This part closes one end of a tool holder's spindle housing, holds the bearing's cup in place and keeps coolant out. Datum: the housing's end face, z outward, sizes in mm.

- Housing: 68 bore; M6 threads, 12 deep, on 52 across × 61 high.
- A ring on the bearing's cup, 62 to 68 across, must be held at z = -4 against 5.5 kN of cutter and gear thrust.
- Spindle: 45, up to 6,000 rpm.
- Seal: 45 × 58 × 7, two lips, pressed in from inside.
- A ring of 55 turns with the spindle, from z = 4.5 outward. It throws off coolant and chips, which must drain down and not collect at the seal.
- A spanner swings across in front from z = 10.25.
- The joint to the housing must hold grease and keep coolant out.
- The part comes off for seal changes. 400 a year.

Spigot and seal bore must share one axis, so both are turned in one chucking from a C45 slug; the outline is milled afterwards. Nickel plating protects it from coolant.

The spigot is 4 mm long and presses on the ring at z = -4. A groove in it takes an O-ring. The seal sits in a 58 mm bore against a 1 mm lip. In front, a 56 mm recess leaves 0.5 mm around the turning ring. What the ring throws off lands in a gutter, 62 mm across and 2 mm wide, and leaves by a 2.5 mm hole in the underside.

The plate is 78 × 76 × 7 mm, with two ribs 3 mm high. They end at z = 10, just behind the spanner. Low-head M6 screws sit in short slots along their circle, sunk 4.5 mm so that the heads lie below the face.

CAD program (OpenSCAD, mm):

```openscad
// Cover. z = 0 is the housing's end face; y points down.

$fn = 180;

EDGE = 0.5;  // drawn chamfers
FIT = 0.02;
SPINDLE_BEARING = [45, 68, 15, 12, 5.2, 27, 12];  // 32909, C 34 kN; n x dm is 340,000, for a high-speed grease
SPACER_T = 2;
NOSE_SEAL = [45, 58, 7];
M6_CLEAR = 6.6;
HEAD_L = 138;
COVER_W = 78;
COVER_H = 76;
COVER_T = 7;
COVER_CORNER = 7;
RIB_W = 5;
RIB_L = 58;
RIB_H = 3;
COVER_PITCH = [52, 61];
COVER_CBORE = 11;
COVER_SLOT = 3;
COVER_SINK = 4.5;
COVER_SCREWS = [for (s = [-1, 1], e = [-1, 1]) [s * COVER_PITCH[0] / 2, e * COVER_PITCH[1] / 2]];
COVER_GROOVE_Z = -3.1;
COVER_GROOVE_W = 2.1;
COVER_GROOVE_DEEP = 1.2;
SEAL_FLOOR = 3;
LIP_T = 1;
LABYRINTH = 0.5;
GUTTER_D = 62;  // catches what the nose ring throws off
GUTTER_W = 2;
DRAIN_D = 2.5;  // from the gutter to the underside
DRAIN_Z = 4.5;
DRAIN_L = 7.5;
BEARING_Y = 48;
CUP_Y = BEARING_Y + SPINDLE_BEARING[2];
COVER_SPIGOT = HEAD_L / 2 - CUP_Y - SPACER_T;
NOSE_D = 55;
EPS = 0.01;

// A blind hole down from z = 0 that ends in the drill's point.
module drilled(d, depth) {
    rotate_extrude()
        polygon([[0, EPS], [d / 2, EPS], [d / 2, -depth], [0, -depth - 0.18 * d]]);
}

module slot(length, width) {
    hull()
        for (s = [-1, 1])
            translate([s * length / 2, 0])
                circle(d = width);
}

module plate() {
    linear_extrude(COVER_T)
        hull() {
            square([COVER_W - 2 * COVER_CORNER, COVER_H], center = true);
            square([COVER_W, COVER_H - 2 * COVER_CORNER], center = true);
        }
}

module ribs() {
    for (s = [-1, 1])
        translate([s * (COVER_W - RIB_W) / 2 - RIB_W / 2, -RIB_L / 2, COVER_T - EPS])
            cube([RIB_W, RIB_L, RIB_H + EPS]);
}

// spigot; it bears on the bearing's cup, through the spacer
module spigot() {
    r = SPINDLE_BEARING[1] / 2 - FIT;
    groove_r = r - (COVER_GROOVE_DEEP - FIT);
    rotate_extrude()
        polygon([
            [0, -COVER_SPIGOT],
            [r - 0.3, -COVER_SPIGOT],
            [r, -COVER_SPIGOT + 0.3],
            [r, COVER_GROOVE_Z],
            [groove_r, COVER_GROOVE_Z],
            [groove_r, COVER_GROOVE_Z + COVER_GROOVE_W],
            [r, COVER_GROOVE_Z + COVER_GROOVE_W],
            [r, EPS],
            [0, EPS]
        ]);
}

// seal bore, labyrinth and gutter
module bore() {
    seal = NOSE_SEAL[1] / 2;
    lip = NOSE_SEAL[0] / 2 + LABYRINTH;
    recess = NOSE_D / 2 + LABYRINTH;
    gutter_floor = SEAL_FLOOR + LIP_T;
    rotate_extrude()
        polygon([
            [0, -COVER_SPIGOT - EPS],
            [seal + EDGE, -COVER_SPIGOT - EPS],
            [seal + EDGE, -COVER_SPIGOT],
            [seal, 1.5 - COVER_SPIGOT],
            [seal, SEAL_FLOOR],
            [lip, SEAL_FLOOR],
            [lip, gutter_floor],
            [GUTTER_D / 2, gutter_floor],
            [GUTTER_D / 2, gutter_floor + GUTTER_W],
            [recess, gutter_floor + GUTTER_W],
            [recess, COVER_T + EPS],
            [0, COVER_T + EPS]
        ]);
}

module screw_slots() {
    for (p = COVER_SCREWS)
        translate(p)
            rotate(atan2(p[0], -p[1])) {  // along the screws' circle
                translate([0, 0, COVER_T - COVER_SINK])
                    linear_extrude(COVER_SINK + EPS)
                        slot(COVER_SLOT, COVER_CBORE);
                translate([0, 0, -EPS])
                    linear_extrude(COVER_T + 2 * EPS)
                        slot(COVER_SLOT, M6_CLEAR);
            }
}

difference() {
    union() {
        plate();
        ribs();
        spigot();
    }
    bore();
    translate([0, COVER_H / 2, DRAIN_Z])
        rotate([-90, 0, 0])
            drilled(DRAIN_D, DRAIN_L);
    screw_slots();
}
```
